A worm gearmotor must be mounted on the side of a steel box arm, 140 mm high with 4 mm walls and 8 mm outside corner radii. Taking the output shaft as datum, at mid-height of the arm, the gearmotor has a 90 mm spigot 3 mm deep and a 10 mm thick flange with four holes for M8 × 20 bolts on a 115 mm circle, at 45°. The shaft passes through a 90 mm hole in the wall to a chain sprocket 60 mm inside. A stalled chain pulls with 3.2 kN and the torque is then 123 N·m. The machine works indoors, and we build 60 a year.

A 4 mm wall is too thin to hold M8 threads, so the arm needs a thicker seat. A 12 mm S235 plate is laser-cut, drilled and tapped, then welded on and painted with the threads masked. The M8 × 20 bolts pass the 10 mm flange and engage 10 mm of thread.

The pad is 124 mm square. That is exactly the flat height of the wall, 140 − 2 × 8, so it lies on the wall right to its edges, with no gap to bridge. The upper and lower welds have no flat beside them and run onto the corner radii. Under a 4 mm leg the surface falls away by 1.1 mm, which the weld must fill. The centre hole is 90.3 mm, which locates the spigot.

The chain pulls 72 mm from the pad's face, so it tilts the motor with 3.2 × 72 = 230 N·m. Shared by bolt pairs 81 mm apart, this is about 1.4 kN a bolt, small for M8.

CAD program (build123d, mm):

```python
"""Lift motor pad."""

from collections import namedtuple
from functools import cache
from build123d import *

def polar(radius, angle):
    return Vector(radius, 0).rotate(Axis.Z, angle)


def circle_of(diameter, count, start=0):
    return [tuple(polar(diameter / 2, start + k * 360 / count))[:2] for k in range(count)]


UP = Vector(0, 0, 1)
Worm = namedtuple("Worm", "centres reach half flange circle spigot bolt shaft motor_d motor_long")
WORM_50 = Worm(50, 90, 43, 136, 115, 90, 8, 25, 138, 215)
LIFT_PAD_THICK = 12


def sized(points, d, x=0, y=0):
    return [(u + x, v + y, d) for u, v in points]


def span(x0, x1, y0, y1):
    return [(x0, y0), (x1, y0), (x1, y1), (x0, y1)]


def drill_all(holes):
    if holes:
        add([Solid.make_cylinder(d / 2, deep, Plane(start, z_dir=way)) for start, way, d, deep in holes], mode=Mode.SUBTRACT)


def blank(outline, thick, holes=(), windows=(), corner=0, edge_holes=()):
    """Flat plate on z = 0. Holes: x, y, d. Windows: x, y, wide, high, corner radius."""
    with BuildPart() as flat:
        with BuildSketch() as face:
            Polygon(*outline, align=None)
            if corner:
                fillet(face.vertices(), corner)
            for x, y, d in holes:
                with Locations((x, y)):
                    Circle(d / 2, mode=Mode.SUBTRACT)
            for x, y, wide, high, radius in windows:
                with Locations((x, y)):
                    RectangleRounded(wide, high, radius, mode=Mode.SUBTRACT)
        extrude(amount=thick, dir=UP)
        drill_all(edge_holes)
    return flat.part


def plate(wide, deep, thick, holes=(), windows=(), corner=3, edge_holes=()):
    return blank(span(-wide / 2, wide / 2, -deep / 2, deep / 2), thick, holes, windows, corner, edge_holes)


@cache
def make_lift_motor_pad():
    return plate(124, 124, LIFT_PAD_THICK, [(0, 0, WORM_50.spigot + 0.3), *sized(circle_of(WORM_50.circle, 4, 45), 8)])


result = make_lift_motor_pad()
```
